Cables come up through the tail of a robot's forearm, loop over and run forward to the motors. Cover that loop, and give the gripper's two lines a place to plug in.

Datum: the elbow axis, x forward, z up, y from the middle.
- The tail is 146 mm wide with flat sides. Its top is at z 76, and its sides are solid iron from z 58 up.
- The cables' opening runs from x −462 to −385. The loop reaches z 135 and leaves forward; ahead of x −330 the cables fan out.
- A pivot boss of radius 46 stands on each side at x −560, z 0.
- One signal socket and one air coupling, both M20 × 1.5 with 24 mm hexagons, point outward, one on each side. Their lines arrive near x −400, z 119.

A tug of 100 N on either line must do no harm. Hands come near it. 300 a year.

The loop needs a roof and two sides. Both ends stay open, the front one for the cables. A saddle does that: one 3 mm S235 sheet, laser-cut and bent twice, 146 wide inside so that it sits over the tail.

It runs from x −592 to −345, which covers the opening and stops short of where the cables fan out. The inner roof is at z 147, 12 above the loop. The lower edge at z 48 just clears the pivot bosses.

Two M6 on each side enter the solid iron at z 62. The 20.5 holes for the fittings are at x −396, z 124, close to where the lines arrive, and the whole hexagon lies on flat sheet.

A 100 N tug acts 62 above the screws: 6,200 N mm over 351 mm³ is 18 MPa.

The edges are broken in a vibrating trough, for hands and cables, before it is painted.

The model, in build123d:

```python
"""Cable guard. A saddle over the tail, where the harness comes up; the gripper's signals leave on its right side and its air on the left."""

from build123d import *

METRIC = {3: (0.5, 3.4, 5.5, 2.5), 4: (0.7, 4.5, 7, 3), 5: (0.8, 5.5, 8.5, 4), 6: (1, 6.6, 10, 5), 8: (1.25, 9, 13, 6), 10: (1.5, 11, 16, 8),
          12: (1.75, 13.5, 18, 10), 16: (2, 17.5, 24, 14), 20: (2.5, 22, 30, 17), 24: (3, 26, 36, 19)}
USER_THREAD = 20
CLEVIS_FACE = 78
GUARD, GUARD_SCREWS, GUARD_THICK = (-592, -345, 48, 150), [(-500, 62), (-375, 62)], 3  # rear, front, lower edge, top
USER_OUTLET = (-396, 124)
WAYS = {"+X": (1, 0, 0), "-X": (-1, 0, 0), "+Y": (0, 1, 0), "-Y": (0, -1, 0), "+Z": (0, 0, 1), "-Z": (0, 0, -1)}


def site(way, level=0, spot=(0, 0)):
    """The plane that looks that way at that level; spot gives its other two coordinates in the order x, y, z."""
    origin = list(spot)
    origin.insert("XYZ".index(way[1]), level)
    return Plane(tuple(origin), x_dir=(0, 1, 0) if way[1] == "X" else (1, 0, 0), z_dir=WAYS[way])


def spun(rows, plane=Plane.XY, edge=0):
    """A solid of revolution through rows of (radius, height), its outer corners rounded by edge."""
    with BuildPart() as solid:
        with BuildSketch(Plane.XZ) as profile:
            Polygon(*rows, align=None)
            if edge:
                fillet([v for v in profile.vertices() if v.X > 1], edge)
        revolve(axis=Axis.Z)
    return solid.part.moved(plane.location)


def barrel(axis, r, start, end, spot=(0, 0), edge=0):
    low, high = sorted((start, end))
    return spun([(0, low), (r, low), (r, high), (0, high)], site("+" + axis, 0, spot), edge)


def outline(points, plane=Plane.XZ):
    """A face through points (u, v) or (u, v, corner radius)."""
    with BuildSketch() as face:
        Polygon(*[p[:2] for p in points], align=None)
        for u, v, r in (p for p in points if len(p) == 3):
            fillet(face.vertices().sort_by_distance((u, v, 0))[0], r)
    return face.sketch.face().moved(plane.location)


rear, front, low, top = GUARD
half, t = CLEVIS_FACE - 5, GUARD_THICK
saddle = [(-half - t, low), (-half - t, top, 2 * t), (half + t, top, 2 * t), (half + t, low), (half, low), (half, top - t, t), (-half, top - t, t), (-half, low)]
with BuildPart() as guard:
    extrude(outline(saddle, Plane.YZ.offset(rear)), amount=front - rear, dir=(1, 0, 0))
    for spot in GUARD_SCREWS:
        add(barrel("Y", METRIC[6][1] / 2, -100, 100, spot), mode=Mode.SUBTRACT)
    add(barrel("Y", USER_THREAD / 2 + 0.25, -100, 100, USER_OUTLET), mode=Mode.SUBTRACT)

result = guard.part
```
